Under a power screwdriver, a threaded sleeve guides the bit and carries the suction nozzle. Design the bracket that holds this sleeve in line with the driver, whose own mount is pinned to the same plate.

Datum is that plate's front face, its centre plane and its lower edge. The plate is 24 mm wide at the lower edge. Six millimetres above the edge it has a hole for an M4 screw from behind, and holes for two 4 mm dowels, 8 mm either side. The bit's axis is 31 mm in front of the face.

The sleeve has an M12 × 1 thread and is set in height by turning; a nut 15 mm across flats locks it from below. The driver's spindle ends 22 mm above the plate's lower edge. The nose can push up with 81 N. After a change, the bit must run true without adjustment. We need 120 a year.

The bit's line depends on this bracket, so dowels locate it and the screw only clamps. It is milled from 6061 flat bar and anodised.

Seen from above it is a tongue, 24 mm wide like the plate's end, with a round nose of 12 mm radius about the bit's axis. The M12 × 1 thread goes right through and leaves 6 mm of metal round it. At 12 mm high it gives the sleeve twelve turns, puts the screw and dowels at half height, and leaves 10 mm to the spindle.

The back face has an M4 thread 9 mm deep between two dowel holes 6 mm deep. These are reamed slightly under size, so the dowels stay in the bracket when it comes off.

An upward push of 81 N acts 31 mm out and pries about an edge 6 mm from the screw. The pull is 81 × 31 / 6 = 419 N, which one M4 screw carries easily.

The part in build123d (millimetres):

```python
"""Nozzle holder. The origin is on the bit's axis, level with the plate's lower edge; z is up, and the plate's front face lies at y = 31."""

from build123d import *

def both(size):
    return (-size, size)


def grid(xs, ys):
    return [(x, y) for x in xs for y in ys]


PITCH = {3: 0.5, 4: 0.7, 5: 0.8, 6: 1, 8: 1.25, 16: 2}
LEAD_IN = 0.4
PRESS = 0.02
SMALL_DOWEL = 4
SMALL_DOWEL_L = 12
REAM_STOCK = 0.2
REAM_SHORT = 0.5
BIT_OUT = 31
MOUNT_T = 12
HOLDER_W, BRACKET_DOWELS = 24, grid(both(8), [MOUNT_T / 2])  # the dowels put driver and nose on one axis
ADAPTER_THREAD = 12
FACING = {"+x": ((0, 1, 0), (1, 0, 0)), "-x": ((0, -1, 0), (-1, 0, 0)), "+y": ((-1, 0, 0), (0, 1, 0)),
          "-y": ((1, 0, 0), (0, -1, 0)), "+z": ((1, 0, 0), (0, 0, 1)), "-z": ((1, 0, 0), (0, 0, -1))}
UP, DOWN, CUT = (Align.CENTER, Align.CENTER, Align.MIN), (Align.CENTER, Align.CENTER, Align.MAX), Mode.SUBTRACT


def on(side, level, points=((0, 0),)):
    """Places on the face that looks toward side; points give the other two coordinates, in the order x, y, z."""
    k = "xyz".index(side[1])
    return [Plane((*p[:k], level, *p[k:]), *FACING[side]).location for p in points]


def block(x, y, z, mode=Mode.ADD, r=0):
    """A box; each size is a width about 0 or a span (from, to). r rounds its upright edges."""
    spans = [s if isinstance(s, tuple) else both(s / 2) for s in (x, y, z)]
    with BuildSketch(Plane.XY.offset(min(spans[2]))) as outline:
        with Locations((sum(spans[0]) / 2, sum(spans[1]) / 2)):
            Rectangle(*(abs(b - a) for a, b in spans[:2]))
        if r:
            fillet(outline.vertices(), r)
    extrude(outline.sketch, abs(spans[2][1] - spans[2][0]), mode=mode)


def pegs(places, d, height):
    with Locations(*places):
        Cylinder(d / 2, height, align=UP)


def holes(places, d, depth):
    with Locations(*places):
        Cylinder(d / 2, depth, align=DOWN, mode=CUT)


def tapped(places, m, depth):
    """Blind threads, with the tap drill's run-on."""
    holes(places, m, depth)
    holes(places, m - PITCH[m], depth + 2.5 * PITCH[m])


def chamfered(places, d, depth, mouth):
    holes(places, d, depth)
    with Locations(*places):
        Cone(d / 2, mouth / 2, (mouth - d) / 2, align=DOWN, mode=CUT)


def seats(places, d, depth):
    """Reamed or bored holes with a lead-in."""
    chamfered(places, d, depth, d + 2 * LEAD_IN)


def dowel_seats(places, d, depth):
    """Blind holes in which a dowel is pressed down to the floor."""
    seats(places, d - PRESS, depth - REAM_SHORT)
    holes(places, d - REAM_STOCK, depth)


with BuildPart() as holder:
    block(HOLDER_W, (0, BIT_OUT), (0, MOUNT_T))
    pegs(on("+z", 0), HOLDER_W, MOUNT_T)
    holes(on("+z", MOUNT_T), ADAPTER_THREAD, MOUNT_T)
    tapped(on("+y", BIT_OUT, [(0, MOUNT_T / 2)]), 4, 9)
    dowel_seats(on("+y", BIT_OUT, BRACKET_DOWELS), SMALL_DOWEL, SMALL_DOWEL_L / 2)

result = holder.part
```
